We need the beam that joins a drone's folding joint to a pair of motors. Distances are along the arm from the fold axis, in mm.

- Inner end: bonded in a socket of 30.1 bore, from 30 to 105, with an upright M5 cross bolt at 50.
- Outer end: gripped by two clamp halves of 30 bore from 377 outward, pegged by upright M4 screws at 392. The room for the tube ends at about 420. The motors' axis is at 450.
- Load: up to 177 N upward at 450.
- A 12 mm cable loom enters from one side at 80, through a grommet for a 22 mm hole that also passes the socket's wall, and leaves at the outer end.
- Outdoors, with spray.
- 400 a year, as light as possible.

Both seats fix the outside at 30, so only wall and material are open. The tube bends most at the socket's mouth: 177 N × 345 mm = 61 N m. With a 1 mm wall its section modulus is 639 mm³, which gives 96 MPa. That is under a fifth of the yield of 7075-T6, and the tube weighs about 100 g.

It is sawn to 384 mm, from 30 to 414, drilled in a jig and anodised. The 22 mm loom hole goes through one wall only, on the side, where upward bending strains the tube least, and it lies inside the socket.

The bolt hole at 50 is upright, in the strained faces, but the bonded socket surrounds it there. The peg holes at 392 see only 177 N × 58 mm = 10 N m, inside the clamp. The 28 mm bore leaves the loom ample room.

CAD program (CadQuery, mm):

```python
"""Arm tube."""

import cadquery as cq

CLEAR = {2.5: 2.9, 3: 3.4, 4: 4.5, 5: 5.5, 6: 6.6, 12: 12.3}
MOTOR_R = 707
FOLD_R = 257
REACH = MOTOR_R - FOLD_R
SOCKET_SEAT = 30
SOCKET_BOLT = 50
SOCKET_LOOM = 80
SOCKET_HOLE = 22
ARM_D, ARM_WALL, ARM_END = 30, 1, REACH - 36
PEG_X = -58


def cross_bore(x, d, length):
    """A hole that reaches equally far to both sides of the tube's axis."""
    return cq.Workplane("XY").center(x, 0).circle(d / 2).extrude(length / 2, both=True)


def tube(d, wall, start, end):
    """A length of tube along x."""
    return (
        cq.Workplane("YZ", origin=(start, 0, 0))
        .circle(d / 2)
        .circle(d / 2 - wall)
        .extrude(end - start)
    )


# the loom hole opens the +y wall only
loom_hole = (
    cq.Workplane("XZ")
    .center(SOCKET_LOOM, 0)
    .circle(SOCKET_HOLE / 2)
    .extrude(-ARM_D)
)

result = (
    tube(ARM_D, ARM_WALL, SOCKET_SEAT, ARM_END)
    .cut(cross_bore(SOCKET_BOLT, CLEAR[5], 2 * ARM_D))
    .cut(cross_bore(REACH + PEG_X, CLEAR[4], 2 * ARM_D))
    .cut(loom_hole)
)
```
